- Gives a compressor's tank a threaded port. Each tank has three: for a plug, a check valve and the outlet's ball valve. That makes 9,000 a year.
- Datum: the tank's outer surface on the port's axis.
- The shell is 3.04 mm steel, 222.5 mm in outer radius, with a 29.6 mm round hole.
- Each fitting has a G1/2 male thread 12 mm long, under a hexagon of up to 27 mm across flats that seats on the outer face.
- The check valve also has an 18 mm tail that reaches 30 mm below that seat, into the tank.
- Pressure: 13 bar at most, with wet air inside.
- The joint to the shell must be permanent and airtight.

The port has to be welded in and hold a full G1/2 thread, which 3.04 mm of shell can't. I turn it from mild steel bar, which welds readily, and tap it after welding so that heat can't distort the thread.

A 29 mm spigot drops into the 29.6 mm hole and centres the boss. The 34.925 mm collar rests on the shell and takes the weld. At the collar's edge the curved shell has fallen away by 0.7 mm, which the weld fills. The collar also covers the corners of a 27 mm hexagon, 31.2 mm across.

Collar and spigot are 8 mm each, so the thread is 16 mm long for fittings of 12 mm. It runs right through, which lets the check valve's tail pass. The wall round the thread is 4 mm at the spigot. Air gets past the spigot and under the collar as far as the weld, so it pushes outward over the collar's whole area, yet with only 1.3 x 958 = 1,245 N.

The part in CadQuery (millimetres):

```python
"""Large boss."""

import cadquery as cq

G12 = (20.955, 1.814, 19)
LARGE_BOSS = (34.925, 8, 29, 8, G12)


def make_boss(collar_d, collar_h, spigot_d, spigot_h, thread):
    return (
        cq.Workplane("XY")
        .circle(collar_d / 2)
        .circle(thread[0] / 2)
        .extrude(collar_h)
        .union(
            cq.Workplane("XY")
            .circle(spigot_d / 2)
            .circle(thread[0] / 2)
            .extrude(-spigot_h)
        )
    )


result = make_boss(*LARGE_BOSS)
```
